Each wheel shaft of a toy car, 5 mm steel, turns at up to 310 rpm in two plain bearings whose middles are 21 mm apart. The bearings sit in round seats 8 mm across, in a plastic housing that is split along the shaft's axis. The seats may have a groove up to 10.5 mm across. With the push of the shaft's gear, a bearing carries up to 14 N in normal driving and 55 N when the whole car stands on one stalled wheel. A collar 7.4 mm across on the shaft, or a clip 9 mm across, runs against one end face with up to 5.6 N. There is no upkeep, and some dust gets in. Eight a car make 400,000 a year.

Acetal runs on steel without upkeep and moulds to size in one step, which suits 400,000 a year better than sintered bronze with its oil.

The bush is 6 mm long with a 5.2 mm bore, so the shaft has 0.2 mm of play. At 55 N the pressure is 55 / (5 x 6) = 1.8 MPa. Running, it is 0.47 MPa at 0.08 m/s, which is light work.

A collar 10 mm across and 1.2 mm thick drops into a groove in the split housing. It takes the end thrust both ways, with no press fit to close up the bore. The collar is in the middle, so both ends are alike. One bush then serves in both seats and cannot be put in the wrong way round. The end faces take the shaft's collar or clip, and the bore is chamfered at both ends to let the shaft in.

CAD program (OpenSCAD, mm):

```openscad
// Bush.

$fn = 96;

RUNNING = 0.2;
SHAFT_D = 5;
BUSH_D = 8;
BUSH_L = 6;
BUSH_COLLAR = [10, 1.2];

bore = (SHAFT_D + RUNNING) / 2;
r = BUSH_D / 2;
collar_d = BUSH_COLLAR[0];
collar_t = BUSH_COLLAR[1];

half = [
    [collar_d / 2, collar_t / 2],
    [r, collar_t / 2],
    [r, BUSH_L / 2],
    [bore + 0.3, BUSH_L / 2],
    [bore, BUSH_L / 2 - 0.3]
];

// An (r, z) profile revolved about the z axis.
module turned(profile) {
    rotate_extrude() polygon(profile);
}

turned(concat(half, [for (i = [len(half) - 1 : -1 : 0]) [half[i][0], -half[i][1]]]));
```
